- Outer cover of a robot's track: ties the free ends of three wheel axles together and shields the wheels.
- Datum: front axle; (rearward, up) in mm.
- Axles at (0, 0), (252, 0) and (504, 0), each ending flat, with an M10 thread.
- Drive sprocket at (782, 0) has no outer support. Its 124 mm collar ends 2 mm inside this part.
- The belt's edge runs 6 mm inside the part. The bed is 121 below.
- Load: when the track jams, the front axle's end pushes rearwards with about 1.1 kN. Stones and walls rub along the outside.
- Fresh water. Mass matters.
- 60 a year.

The axles stand on their inner ends, so this part only has to keep their outer ends in line. A flat sheet does that in its own plane. The 1.1 kN at the front M10 screw bears on 10 × 3 mm, which is 37 MPa, so 3 mm of 5052-H32 is enough and keeps the mass down.

It is laser cut and needs no folding. Three 11 mm holes take the M10 screws. There is no hole at the sprocket: if a knock bends the sheet inwards, it meets the collar's smooth face after 2 mm.

The outline is about 911 mm long and 188 mm high. Its ends have a 78 mm radius, so no corner catches when the robot turns along a wall. The lower edge is 76 mm below the axles and so 45 mm above the bed, which lets the cleats sink in before the sheet drags.

The part in OpenSCAD (millimetres):

```openscad
// Side plate. x runs rearward and y up from the bed; the front axle is at (-297, 120.6).

$fn = 192;

CLEAR_10 = 11;  // ISO 273 clearance hole
BELT_THICK = 12;
CLEAT_H = 29;
CLEAT_SEAT = 4;
WHEEL_R = 83.6;
AXLE_Z = WHEEL_R + BELT_THICK + CLEAT_H - CLEAT_SEAT;
IDLER_X = -297;
WHEEL_STEP = 252;
AXLES_X = [for (k = [0:2]) IDLER_X + k * WHEEL_STEP];
SIDE_THICK = 3;
PLATE_R = 78;
PLATE_Z = 123;
PLATE_TOP = 233;
PLATE_REAR_X = 458;
PLATE_CORNERS = [-172, 462];
CORNER_R = 20;

front = [IDLER_X, PLATE_Z];
rear = [PLATE_REAR_X, PLATE_Z];
nose = [PLATE_CORNERS[0], PLATE_TOP];
tail = [PLATE_CORNERS[1], PLATE_TOP];

module blank() {
    offset(r = CORNER_R) offset(delta = -CORNER_R)
        hull() {
            translate(front) circle(r = PLATE_R);
            translate(rear) circle(r = PLATE_R);
            polygon([front, rear, tail, nose]);
        }
}

module plate() {
    linear_extrude(height = SIDE_THICK)
        difference() {
            blank();
            for (x = AXLES_X)
                translate([x, AXLE_Z]) circle(d = CLEAR_10);
        }
}

plate();
```
